An incubator stands on this part, through M10 feet at x ±295, y 20 and 600 mm (x from middle, y from front face, z from ground); M10 weld nuts hold them over 12.5 mm holes, in front on 3 mm brackets that are welded to the front lip; a front foot bears about 550 N when someone leans on the door at 135° (cabinet 238, door 152, person 156). It joins a front frame at y 1.5, side panels at x ±309, a rear cover at y 650 and, at z 105, a deck and a partition held at x ±295, y 60, 320 and 582. Inside go leads, two press-in M4 earth studs in the floor, a central lock entered at z 58.5, 16 mm key and switch bodies at x 235, z 44 and x 150, z 75, a door cable on either side at y 54, z 51, and on the right a 350 × 52 mm connection bay round y 320, z 65, whose cord and hose leave downward; 2,000 a year.

The feet's loads must reach the cabinet's walls, yet the inside must stay open for lock and leads. I fold a tray from one 2 mm sheet of DC01 steel, punched, bent and powder coated after welding. The powder would narrow 16 mm holes in front to about 15.85 mm, too tight for the key and switch bodies; I punch these two 16.3 mm, which leaves about 16.15 mm.

Its sides are 80 mm high and turn in at the top as 22 mm ledges. The ledges carry deck and partition, and the 574 mm between them lets lock and leads be fitted from above. Each foot's axis is only 12 mm from the side wall's inner face, so what that wall carries reaches the foot with little bending of the floor. The door's and person's share, over half of a front foot's 550 N, comes down the front lip instead, 16.5 mm from the axis, and the bracket there takes it to the foot.

An M4 screw would have under three turns in 2 mm of steel. Extruded and tapped collars give it 3.1 mm, over four turns.

Both sides have a 26 mm cable hole, as the door's cable may come from either. A slot of 40 × 320 mm in the floor under the connection bay lets cord and hose out.

CAD program (FreeCAD, mm):

```python
"""Base."""

import math

import FreeCAD as App
import Part
from FreeCAD import Vector

WIDTH, DEPTH, HEIGHT, UNDERSIDE = 620, 651, 905, 25
SHEET = 1
FRAME_T = 1.5
BASE_T = 2
SIDE, REAR = WIDTH / 2, DEPTH - SHEET
INNER = SIDE - SHEET
FLANGE, REAR_FLANGE = 25, 22
COLLAR_H = {3: 1.0, 4: 1.1, 5: 1.3}
DECK_Z = 105
PARTITION_Y = 570
FEET = [(x, y) for y in (20, 600) for x in (-295, 295)]
FOOT_HOLE = 12.5
CABLE_HOLE, CABLE_HOLE_D = (54, 51), 26
COVER_Y = 320
COVER_SCREWS = [(COVER_Y + s * 210, 60) for s in (-1, 1)]
BAY_X, BAY_Z, BAY_L, BAY_H = 255, 65, 350, 52
SLOT_X, SLOT_W, SLOT_L = BAY_X + 24, 40, BAY_L - 30
DECK_SCREWS = [(x, y) for y in (60, 320) for x in (-295, 295)]
PARTITION_SCREWS = [(x, PARTITION_Y + 12) for x, y in DECK_SCREWS[:2]]
STRIKE_T = 3
LOCK_SCREWS, KEY = [(s * 32, 30) for s in (-1, 1)], (235, 44)
DOOR_SWITCH = (150, 75)
BASE_EARTHS = [(180, 450), (-50, 480)]
REAR_SCREWS = [(-272, 47), (272, 47)]
DOOR_H = 845
DOOR_BOTTOM = HEIGHT - DOOR_H
WAYS = {"+X": (1, 0, 0), "-X": (-1, 0, 0), "+Y": (0, 1, 0), "-Y": (0, -1, 0), "+Z": (0, 0, 1), "-Z": (0, 0, -1)}


def spot(way, level, place):
    """A place on a face that looks that way, and the direction into the metal.

    level is the face's own coordinate, place the other two.
    """
    a, b = place
    origin = {"X": Vector(level, a, b), "Y": Vector(a, level, b), "Z": Vector(a, b, level)}[way[1]]
    return origin, Vector(*WAYS[way]) * -1


def spots(way, level, places):
    return [spot(way, level, place) for place in places]


def both(level, places):
    """The same places on the left and on the right."""
    return spots("-X", -level, places) + spots("+X", level, places)


def cylinders(where, d, depth=3):
    return [Part.makeCylinder(d / 2, depth, point, inward) for point, inward in where]


def line(a, b):
    return Part.LineSegment(a, b).toShape()


def rounded(points, r):
    """Edges along the points, with right-angled corners rounded to r."""
    edges = []
    start = points[0]
    for a, corner, b in zip(points, points[1:], points[2:]):
        m = (a - corner).normalize() * r
        n = (b - corner).normalize() * r
        middle = corner + (m + n) * (1 - math.sqrt(0.5))
        edges.append(line(start, corner + m))
        edges.append(Part.Arc(corner + m, middle, corner + n).toShape())
        start = corner + n
    edges.append(line(start, points[-1]))
    return edges


def bent(points, t, run):
    """Sheet with right-angled bends, extruded along run. The metal lies inside the points; t is also the inside radius."""
    legs = [(b - a).normalize() for a, b in zip(points, points[1:])]
    inward = [legs[1]] + [n - m for m, n in zip(legs, legs[1:])] + [legs[-2] * -1]
    far = [point + way * t for point, way in zip(points, inward)]
    edges = rounded(points, 2 * t) + [line(points[-1], far[-1])]
    edges += rounded(far[::-1], t) + [line(far[0], points[0])]
    return Part.Face(Part.Wire(edges)).extrude(run)


lip = INNER - REAR_FLANGE
section = [(-lip, DECK_Z), (-INNER, DECK_Z), (-INNER, UNDERSIDE), (INNER, UNDERSIDE), (INNER, DECK_Z), (lip, DECK_Z)]
tray = bent([Vector(x, 6, z) for x, z in section], BASE_T, Vector(0, REAR - 11, 0))
section = [(FRAME_T, 95), (FRAME_T, UNDERSIDE), (FLANGE, UNDERSIDE)]
front = bent([Vector(4.5 - INNER, y, z) for y, z in section], BASE_T, Vector(2 * (INNER - 4.5), 0, 0))
section = [(FLANGE, UNDERSIDE), (REAR, UNDERSIDE), (REAR, 62)]
rear = bent([Vector(-lip, y, z) for y, z in section], BASE_T, Vector(2 * lip, 0, 0))

# Extruded and tapped holes
screws = {
    4: spots("+Z", DECK_Z, DECK_SCREWS + PARTITION_SCREWS) + both(INNER, COVER_SCREWS) + spots("+Z", UNDERSIDE + BASE_T, LOCK_SCREWS),
    5: spots("+Y", REAR, REAR_SCREWS),
}
collars, openings = [], []
for d, where in screws.items():
    collars += cylinders(where, d + BASE_T, BASE_T + COLLAR_H[d])
    openings += cylinders(where, d, BASE_T + COLLAR_H[d])

# Lock openings
lock_depth = FRAME_T + BASE_T
openings.append(Part.makeBox(32, lock_depth, 7, Vector(-16, 0, DOOR_BOTTOM - STRIKE_T / 2 - 3.5)))
openings += cylinders(spots("-Y", 0, [KEY, DOOR_SWITCH]), 16.3, lock_depth)  # powder narrows them to about 16.15, for 16 mm bodies

openings += cylinders(spots("-Z", UNDERSIDE, FEET), FOOT_HOLE)
openings += cylinders(spots("-Z", UNDERSIDE, BASE_EARTHS), 4)
openings += cylinders(both(INNER, [CABLE_HOLE]), CABLE_HOLE_D)
openings.append(Part.makeBox(3, BAY_L, BAY_H, Vector(INNER - 3, COVER_Y - BAY_L / 2, BAY_Z - BAY_H / 2)))
# mains cord and gas tube leave downward
openings.append(Part.makeBox(SLOT_W, SLOT_L, 3, Vector(SLOT_X - SLOT_W / 2, COVER_Y - SLOT_L / 2, UNDERSIDE)))

base = tray.fuse(front).fuse(rear).removeSplitter()
base = base.multiFuse(collars).removeSplitter()
base = base.cut(openings).removeSplitter()

result = base
Part.show(result)
```
